A telephone transmitter's diaphragm has to be held lightly in its recess and kept from ringing. Two equal springs do this from behind, each with about 4 N.

The datum is the flat back of the oak disc that holds everything. Each spring is fixed there by a 2.5 mm round-head wood screw, 32 mm from the centre. The recess begins at 27.5 mm radius. The surfaces to be pressed are level with the datum, 14.5 mm from the screw: a felt pad for one spring, and the diaphragm's rubber rim for the other, which is swung round its screw by 47 degrees. A rubber tip, 5 mm across and 1 mm thick, is glued under each spring's end. A ring of 13 mm radius in the centre must not be touched. The air can be damp. 1,600 are needed a year.

A flat strip on one screw can be swung to either place, so one shape serves both. I use hard stainless strip, 0.3 mm thick and 7 mm wide, laser-cut and bent: no press tool, and no rust.

From the edge of the screw's head to the tip is 12 mm. At that length 4 N bends the strip by about 0.8 mm and stresses it to 48 / 0.105 = 460 MPa, well within spring-hard stainless. The sizes given are those of the fitted spring. In forming, it gets that much extra set toward the diaphragm, to be trimmed on the first pieces.

The foot is 9 mm long with a 2.8 mm hole. Just past the recess's edge the strip steps up by 1 mm, the thickness of the rubber tip, so the tip lies flat on its surface. It ends 17.5 mm from the screw, 1.5 mm short of the central ring.

CAD program (CadQuery, mm):

```python
"""Damping spring, drawn upside down: the foot's top face, at z = 0, lies on the oak, and the rubber tip goes on the +Z side. The screw's axis is at x = y = 0."""

import math

import cadquery as cq

wood_clear = 2.8
leaf_bend_r = 2
damper_t = 0.3
damper_w = 7
damper_l = 14.5
tip_t = 1
damper_line = [(4, -damper_t / 2), (-5, -damper_t / 2), (-8, -tip_t - damper_t / 2), (-damper_l - 3, -tip_t - damper_t / 2)]

start, bend_1, bend_2, end = damper_line
slope = math.atan2(bend_1[1] - bend_2[1], bend_1[0] - bend_2[0])
half_t = damper_t / 2
miter = half_t * math.tan(slope / 2)

# Sharp corners of the strip's edge, above and below its centre line
top_1 = (bend_1[0] - miter, bend_1[1] + half_t)
top_2 = (bend_2[0] - miter, bend_2[1] + half_t)
bottom_1 = (bend_1[0] + miter, bend_1[1] - half_t)
bottom_2 = (bend_2[0] + miter, bend_2[1] - half_t)

spring = (
    cq.Workplane("XZ")
    .polyline([
        (start[0], start[1] + half_t),
        top_1,
        top_2,
        (end[0], end[1] + half_t),
        (end[0], end[1] - half_t),
        bottom_2,
        bottom_1,
        (start[0], start[1] - half_t),
    ])
    .close()
    .extrude(damper_w / 2, both=True)
)

# Inside of each bend at leaf_bend_r, outside one thickness larger
for (x, z), radius in [
    (top_1, leaf_bend_r + damper_t),
    (bottom_1, leaf_bend_r),
    (top_2, leaf_bend_r),
    (bottom_2, leaf_bend_r + damper_t),
]:
    spring = (
        spring.edges("|Y")
        .edges(cq.selectors.NearestToPointSelector((x, 0, z)))
        .fillet(radius)
    )

result = spring.faces(">Z").workplane(origin=(0, 0, 0)).hole(wood_clear)
```
